- Job: hold down the left front of an aircraft's lift-off hatch, and let the hatch snap shut when pressed straight down.
- Datum: centre of the latch bolt's tip at rest; x forward, y outboard, z up.
- The bolt is 7 mm round with a 1.5 mm chamfer at its tip. It points rearward, and can be pushed 8 mm forward against 4 to 9 N.
- The latch body starts at x = 7.5.
- A 7 mm ejector pin pushes up at x = 14, y = −10.5. Its top is at z = 17 with the hatch shut, and its force is then 8 N.
- The hatch is 1.8 mm thick. Its outer face passes about 3 mm outboard of the datum at x = −14.5, z = 50. The piece is glued to its inner face and held by two M3 screws through the hatch, square to it, 10.6 mm apart along x and centred on that point.
- Total pull with seal and ejector: about 15 N upward.
- Greased contact, outdoor temperatures, 80 a year.

The piece must reach from a curved hatch down to a bolt, catch it, and offer a face to an ejector. Sintered PA12 joins all three without tooling.

The hook is 10 mm wide and 14.5 long. Its front face ends 5.5 mm ahead of the resting bolt tip, which is the overlap, and 2 mm short of the latch body. The notch is 9 mm high for the 7 mm bolt and open at both sides.

Below it a ramp at 25° from the upright recedes 7.2 mm. That is more than the overlap, so the bolt meets the slope and is pushed back as the hatch comes down.

Behind the notch 7 × 10 mm of material remains. With 15 N at the hook's front edge it sees about 2 MPa.

A 4 mm lug reaches over the ejector. The upper block follows the hatch's inner face and has two 4 mm holes for M3 inserts.

CAD program (CadQuery, mm):

```python
"""Left keeper, drawn in the aircraft's coordinates: the brief's datum lies at (37, 123, 245)."""

import math
import cadquery as cq

TAIL_TIP, NOSE_TIP, NOSE_X = (-330, 266), (155, 206), 150
STATIONS = (-310, -270, -200, -100, 0, 80, 130)
BACK_LINE = (304, 328, 346, 356, 357, 337, 300)
KEEL_LINE = (229, 207, 178, 156, 153, 155, 169)
HALF_WIDTH = (54, 89, 119, 137, 140, 137, 111)
BACK_FULLNESS, BELLY_FULLNESS, WAIST, FULL_FROM_X = 2.1, 3.9, 0.44, -60
HATCH_WALL = 1.8
DRAFT = 1.5
BOND = 0.2
CATCH_PITCH = 10.6
CATCH_DEPTH = 11
KEEPER_AT = (22.5, 295)
BOLT_Y = 123
BOLT_Z = 245
BOLT_TIP_X = 37
BOLT_HEAD = (7, 20)
KEEPER_X, KEEPER_W, KEEPER_LOW, KEEPER_RAMP = (28, 42.5), 10, 223, 25  # the ramp's angle is taken from the upright
EJECTOR_XY = (51, 112.5)
EJECTOR_Z = 262
GRIP = 3


def sin(degrees):
    return math.sin(math.radians(degrees))


def cos(degrees):
    return math.cos(math.radians(degrees))


def guide(heights, ends, way, wall):
    """The back, keel or plan line from tail to nose, moved inward by wall."""
    points = [(TAIL_TIP[0], ends[0]), *zip(STATIONS, heights), (NOSE_TIP[0], ends[1])]
    line = cq.Edge.makeSpline(
        [cq.Vector(*p) for p in points],
        tangents=[cq.Vector(0, way), cq.Vector(0, -way)],
        scale=False,
    )
    spots = [(line.positionAt(k / 400), line.tangentAt(k / 400)) for k in range(401)]
    return [(p.x + way * wall * t.y, p.y - way * wall * t.x) for p, t in spots]


def guides(wall=0):
    """The plan, keel and back lines."""
    tips = (TAIL_TIP[1], NOSE_TIP[1])
    return guide(HALF_WIDTH, (0, 0), 1, wall), guide(KEEL_LINE, tips, -1, wall), guide(BACK_LINE, tips, 1, wall)


def row(x, lines):
    """Half width, keel, waist and back heights and the belly's fullness at x."""
    def value(line):
        k = min(max(sum(p[0] < x for p in line), 1), len(line) - 1)
        (x0, a), (x1, b) = line[k - 1], line[k]
        return a + (b - a) * (x - x0) / (x1 - x0)

    half, keel, back = [value(line) for line in lines]
    k = min((x - TAIL_TIP[0]) / (FULL_FROM_X - TAIL_TIP[0]), 1)
    k = k * k * (3 - 2 * k)
    waist = keel + (back - keel) * (0.5 + (WAIST - 0.5) * k)
    return half, keel, waist, back, BACK_FULLNESS + (BELLY_FULLNESS - BACK_FULLNESS) * k


def section(x, lines):
    half, keel, waist, back, belly = row(x, lines)
    points = []
    for angle in range(-90, 270, 10):
        high, n, lean = (back - waist, BACK_FULLNESS, 0) if sin(angle) > 0 else (waist - keel, belly, sin(DRAFT))
        r = (abs(cos(angle)) ** n + abs(sin(angle)) ** n) ** (-1 / n)
        y = half * r * cos(angle)
        points.append(cq.Vector(x, y, waist + (high - abs(y) * lean) * r * sin(angle)))
    edge = cq.Edge.makeSpline(points, periodic=True, parameters=[float(k) for k in range(len(points) + 1)])
    return cq.Wire.assembleEdges([edge])


def skin(wall=0):
    """The body's outer form, or the form that lies wall inside it."""
    lines = guides(wall)
    tail, nose = TAIL_TIP[0] + wall, NOSE_TIP[0] - wall
    first, last = 3, math.degrees(math.acos(1 - 2 * (NOSE_X - wall - tail) / (nose - tail)))
    return cq.Solid.makeLoft([section(tail + (nose - tail) * (1 - cos(first + (last - first) * k / 27)) / 2, lines) for k in range(28)])


def flank(x, z, lines):
    """How far the skin stands from the middle plane."""
    half, keel, waist, back, belly = row(x, lines)
    share, n = ((z - waist) / (back - waist), BACK_FULLNESS) if z > waist else ((waist - z) / (waist - keel - half * sin(DRAFT)), belly)
    return half * max(1 - share**n, 0) ** (1 / n)


def on_skin(at):
    """A plane on the left flank, square to the skin, its x axis level."""
    x, z = at
    lines = guides()
    out = cq.Vector(
        flank(x - 1, z, lines) - flank(x + 1, z, lines),
        2,
        flank(x, z - 1, lines) - flank(x, z + 1, lines),
    ).normalized()
    along = cq.Vector(1, -out.x / out.y, 0)
    return cq.Plane(origin=(x, flank(x, z, lines), z), xDir=along, normal=out)


def add_catch_block(body, place):
    """A block that lies against the hatch, with holes for two inserts."""
    block = (
        cq.Workplane(place)
        .workplane(offset=-CATCH_DEPTH)
        .placeSketch(cq.Sketch().rect(20, 10).vertices().fillet(2))
        .extrude(CATCH_DEPTH)
    )
    inserts = (
        cq.Workplane(place)
        .pushPoints([(CATCH_PITCH / 2, 0), (-CATCH_PITCH / 2, 0)])
        .circle(4 / 2)
        .extrude(-(CATCH_DEPTH - 2))
    )
    # trimmed to the inside of the skin
    return body.union(block).intersect(cq.Workplane(obj=skin(HATCH_WALL + BOND))).cut(inserts)


def make_left_keeper():  # a hook, open at both sides, that rides the bolt back on its ramp
    (back, front), inner, outer = KEEPER_X, BOLT_Y - KEEPER_W / 2, BOLT_Y + KEEPER_W / 2
    hook, notch = BOLT_Z - BOLT_HEAD[0] / 2 - 0.05, BOLT_TIP_X - 2
    crest, top = hook - GRIP, KEEPER_AT[1] - 2
    body = (
        cq.Workplane("YZ", origin=(back, 0, 0))
        .polyline([(inner, top), (inner, KEEPER_LOW), (outer, KEEPER_LOW), (outer, top - 12), (inner + 4, top)])
        .close()
        .extrude(front - back)
    )
    ramp = (
        cq.Workplane("XZ", origin=(0, inner, 0))
        .polyline([(front, crest), (front, KEEPER_LOW), (front - (crest - KEEPER_LOW) * sin(KEEPER_RAMP) / cos(KEEPER_RAMP), KEEPER_LOW)])
        .close()
        .extrude(-KEEPER_W)
    )
    pocket = cq.Workplane("XY", origin=((front + notch) / 2, BOLT_Y, hook)).box(
        front - notch, KEEPER_W, BOLT_HEAD[0] + 2, centered=(True, True, False)
    )
    # lug for the ejector
    x, y = EJECTOR_XY
    lug = (
        cq.Workplane("XY", origin=(0, 0, EJECTOR_Z))
        .polyline([(back, inner + 4), (back, inner), (x - 5, y - 5), (x + 5, y - 5), (x + 5, inner + 4)])
        .close()
        .extrude(4)
    )
    return add_catch_block(body.cut(ramp).cut(pocket).union(lug), on_skin(KEEPER_AT))


result = make_left_keeper()
```
